This part joins the two crossed servo shafts of a 1.25 kg walking robot's left hip. Measure from the middle of the pitch shaft: x outward, y back, z up.

- Pitch servo: case to x = ±13.5, keyed shaft ends at ±18.5. It swings with the thigh, 45° back to 90° forward. Its leads, between x = −10 and 11, need 19 mm from the axis behind it.
- A separate arm holds the inner pitch shaft end. Its foot lies on the plane x = −17, centred at y = 21.2, z = 7.7, with two M2 bolts 7.6 apart and a 3 mm tapered seat between them.
- Roll servo: shaft along y at x = 4.5, z = 14; case from y = 26 to 53, keyed ends at 21 and 58. The cross rolls about it with the leg, 10° in to 60° out.
- A second arm holds the rear roll end. Its face is at y = 53.3, with a channel 7 wide and 1.2 deep, and an M2 bolt at x = −12, z = 4.5.
- Peak torque: 1.07 N m in roll, 0.78 N m in pitch.
- 3,000 a year.

Both shafts should be held at both ends, but a closed fork couldn't be put on. So the cross has one socket for each shaft, and a seat for each of the separate arms that close the forks.

- An outer plate, 3.2 mm thick, carries the pitch socket on an 11 mm hub and covers the hip's side.
- A bridge in front of the roll servo is 4.8 mm thick, and about 6.5 mm at the roll socket. Its back is cored.
- A bar runs back past the roll servo to the rear arm. If that end takes half the peak, it sees 0.53 N m / 19 mm = 28 N, and its 5.9 × 7 mm section about 17 MPa at the root. Glass-filled nylon has ample margin.
- The bar's tapered tip and a 3 mm spigot take the shear, so the M2 bolts in brass inserts only clamp.
- A notch under the bridge lets the leads by when the thigh is right back.

Injection moulding forms all this in one piece.

The part in CadQuery (millimetres):

```python
"""Hip cross left. Forks both the pitch shaft (x), with a joint arm, and the roll shaft (y), with a roll arm; its outer plate closes the side of the pelvis."""

import math
import cadquery as cq

DRAFT = 0.6
ROOM = 0.3
LEAN = math.tan(math.radians(DRAFT))
CLEAR_D = 2.3
SINK_D = 4.2
INSERT_D = 3
INSERT_DEPTH = 5
LEAD_IN = 0.3
SOCKET_GRIP = 0.015  # a side, at the floor of a drafted socket: it goes on by hand, its screw draws it home, and it pulls off again
SPIGOT_D = 3
SPIGOT_H = 1.2
TAPER = 10
CASE_HALF = 13.5
SHAFT_D = 6
SHAFT_FIT = 0.04
SHAFT_END = 18.5
END_FLATS = 4.5
HUB_FACE, HUB_D, HUB_FLOOR = CASE_HALF + ROOM, 11, 2


def polar(r, angle, centre=(0, 0)):
    return centre[0] + r * math.cos(math.radians(angle)), centre[1] + r * math.sin(math.radians(angle))


DISC_D = 20
DISC_FACE = 23
ARM_FACE = 17
ARM_REACH = 22.6
ARM_PITCH = 7.6
HIP_BRIDGE_UP = 7
ROLL_FACE = 26
ROLL_FLOOR = 1.5
ROLL_REACH = 19
BAR_FROM, BAR_TO, BAR_W = 16.1, 22, 7  # section of a bar at its end, along and across its reach
HIP_BAR_ANGLE = 210
LEAD_WAY = 19.2  # room from a pitch axis for the leads, swung right back
LEG_X = 33
LEG_HALF = 21.8
HIP_Z = 145
HIP_ROLL_X = 37.5
HIP_ROLL_Z = 159
HIP_ARM_TILT = 20
HIP_TRAVEL = (-45, 90)
BOX_LOW = 134
FAR = 300


def across(x):
    """A workplane at that x, drawn in y, z and facing +x."""
    return cq.Workplane("YZ", origin=(x, 0, 0))


def along(y):
    """A workplane at that y, drawn in x, z and facing -y."""
    return cq.Workplane("XZ", origin=(0, y, 0))


def rect(plane, u0, u1, v0, v1):
    return plane.moveTo((u0 + u1) / 2, (v0 + v1) / 2).rect(u1 - u0, v1 - v0)


def shaft_end(plane, depth, draft, grown=0):
    """A drafted shaft end: three flats, and on +x the round side, by which a joint piece goes on one way only."""
    half, r = END_FLATS / 2 + grown, (SHAFT_D - SHAFT_FIT) / 2 + grown
    flats = rect(plane, -half, 2 * r, -half, half).extrude(depth, taper=draft)
    round_side = plane.circle(r).extrude(depth, taper=draft)
    back = rect(plane, -half, 0, -half, half).extrude(depth, taper=draft)
    return flats.intersect(round_side).union(back)


def shaft_socket(mouth, at=(0, 0), turn=0):
    """The socket for a module's shaft end, its round side at that angle, with the hole for the M2 screw."""
    plane = mouth.transformed(rotate=(0, 0, turn), offset=(at[0], at[1], 0))
    depth = SHAFT_END - HUB_FACE
    grown = depth * LEAN - SOCKET_GRIP
    return (
        shaft_end(plane, depth, DRAFT, grown)
        .union(shaft_end(plane, LEAD_IN, 45, grown + LEAD_IN))
        .union(plane.circle(CLEAR_D / 2).extrude(DISC_FACE - HUB_FACE))
    )


def bar_section(y, at, angle, grown=0):
    plane = along(y).transformed(rotate=(0, 0, angle), offset=(at[0], at[1], 0))
    return rect(plane, BAR_FROM - grown, BAR_TO + grown, -BAR_W / 2 - grown, BAR_W / 2 + grown)


def roll_bar(at, angle, root, end):
    """The bar along y whose tapered end sits in the channel of a roll arm."""
    length = end - root
    hole = along(end + SPIGOT_H).moveTo(*polar(ROLL_REACH, angle, at)).circle(INSERT_D / 2).extrude(INSERT_DEPTH)
    return (
        bar_section(root, at, angle, length * LEAN).extrude(-length, taper=DRAFT)
        .union(bar_section(end, at, angle).extrude(-SPIGOT_H, taper=TAPER))
        .cut(hole)
    )


HUB_SEAT = SHAFT_END + HUB_FLOOR  # where a shaft screw's head bears
ARM_HOLES = [(ARM_REACH, -ARM_PITCH / 2), (ARM_REACH, ARM_PITCH / 2)]


def arm_holes(angle, centre=(0, 0)):
    """Where the screws of a joint arm lie when it points at that angle."""
    return [polar(y, angle + 90, polar(x, angle, centre)) for x, y in ARM_HOLES]


ROLL_HUB, ROLL_BACK = ROLL_FACE - ROOM, ROLL_FACE + 2 * CASE_HALF + ROOM
ROLL_SEAT = ROLL_FACE + CASE_HALF - SHAFT_END - ROLL_FLOOR  # the roll screw's head bears here
HIP_OFFSET = (HIP_ROLL_X - LEG_X, HIP_ROLL_Z - HIP_Z)


def swung_back(facing, reach):
    """All in front of a pitch module's back, when that faces at this angle from +y toward +z."""
    plane = across(-FAR).transformed(rotate=(0, 0, facing))
    return rect(plane, -FAR / 3, reach, -FAR / 3, FAR / 3).extrude(2 * FAR)


HIP_PLATE = (ARM_FACE + 2, LEG_HALF + 0.4)


def hip_lead_way():
    """The notch under the bridge, which lets the hip pitch module's leads by, and the room before the bridge's middle."""
    notch = rect(along(0), -10.2, 11.2, -3, 7.6).extrude(-ROLL_FACE, taper=DRAFT)
    room = rect(along(0), -10.2, HIP_PLATE[0] - 0.1, 7, HIP_OFFSET[1] + HIP_BRIDGE_UP + 1).extrude(-(ROLL_SEAT - 0.3), taper=DRAFT)
    return notch.intersect(swung_back(-HIP_TRAVEL[0], LEAD_WAY)).union(room)


def flute(u0, u1, v0, v1, depth):
    """A coring in the back of the bridge."""
    sketch = cq.Sketch().rect(u1 - u0, v1 - v0).vertices().fillet(1)
    return along(ROLL_HUB).center((u0 + u1) / 2, (v0 + v1) / 2).placeSketch(sketch).extrude(depth, taper=2)


r, (inside, outside), (roll_x, roll_z) = DISC_D / 2, HIP_PLATE, HIP_OFFSET
(lower, upper), top = arm_holes(HIP_ARM_TILT), roll_z + HIP_BRIDGE_UP
front, nose, rib, half = ROLL_SEAT + 1.4, upper[0] - 3.4, upper[1], 3.4
thick = outside - inside
low = BOX_LOW - HIP_Z

# outer plate: a disc with a sloping shoulder, the web behind it, and the column up to the bridge's top
shoulder = (
    across(inside)
    .polyline([(-20, -20), (20, -20), (20, r - 14), (-20, r + 14)]).close()
    .extrude(thick, taper=DRAFT)
)
web = (
    across(inside)
    .polyline([(-0.4, -r - 0.4 * (low + r) / ROLL_HUB), (ROLL_HUB, low), (ROLL_HUB, 6.5), (-0.4, 6.5)]).close()
    .extrude(thick, taper=DRAFT)
)
column = rect(across(inside), 15.5, ROLL_HUB, 0, top).extrude(thick, taper=DRAFT)
plate = across(inside).circle(r).extrude(thick, taper=DRAFT).intersect(shoulder).union(web).union(column)

hub = across(inside).circle(HUB_D / 2).extrude(HUB_FACE - inside, taper=1)

# bridge, from the plate to the joint arm's foot
span = -ARM_FACE - inside
bridge = (
    across(inside)
    .polyline([(ROLL_HUB, -0.8), (ROLL_HUB, rib + half), (nose + 1.5, rib + half), (nose, rib + half - 1.5),
               (nose, rib - half + 1.5), (lower[0] - half, lower[1] - 0.8), (23.2, -0.8)]).close()
    .extrude(span, taper=DRAFT)
    .union(rect(across(inside), front, ROLL_HUB, 5, top).extrude(span, taper=DRAFT))
)
socket_floor = rect(across(inside), ROLL_SEAT - 0.3, front + 1, rib, roll_z + 4.5).extrude(roll_x - 4.5 - inside, taper=DRAFT)  # floor of the roll socket

# bevels the top inner corner, which rises as the leg rolls in
bevel = along(0).polyline([(-4, top), (-ARM_FACE, top), (-ARM_FACE, rib + half)]).close().extrude(-ROLL_HUB)

cross = plate.union(hub).union(bridge).union(socket_floor).cut(bevel).cut(hip_lead_way())

# corings in the back of the bridge, each side of the roll socket
flute_depth = ROLL_HUB - (front + 1.2)
for sides in [
    (-6, roll_x - 4.6, rib - 2, rib + 2),
    (roll_x + 4.6, inside - 0.8, rib - 2, roll_z + 2.5),
    (13.2, inside - 0.8, 2.5, rib - 3.8),
]:
    cross = cross.cut(flute(*sides, flute_depth))

# hold on both ends of the roll shaft: its own socket, and the bar that carries the roll arm
cross = (
    cross.union(roll_bar(HIP_OFFSET, HIP_BAR_ANGLE, ROLL_HUB - 0.5, ROLL_BACK))
    .cut(shaft_socket(along(ROLL_HUB), HIP_OFFSET, HIP_BAR_ANGLE))
    .cut(along(ROLL_SEAT).moveTo(*HIP_OFFSET).circle((SINK_D + 0.2) / 2).extrude(ROLL_SEAT))
)

# hold on the pitch shaft
cross = (
    cross.cut(shaft_socket(across(HUB_FACE), turn=HIP_ARM_TILT))
    .cut(across(outside).circle((SINK_D + 0.3) / 2).extrude(HUB_SEAT - outside))
)

# the holes for a joint arm's two inserts, and the spigot between them
middle = ((lower[0] + upper[0]) / 2, (lower[1] + upper[1]) / 2)
cross = (
    cross.union(across(-ARM_FACE).moveTo(*middle).circle(SPIGOT_D / 2).extrude(-SPIGOT_H, taper=TAPER))
    .cut(across(-ARM_FACE).pushPoints([lower, upper]).circle(INSERT_D / 2).extrude(INSERT_DEPTH))
)

result = cross
```
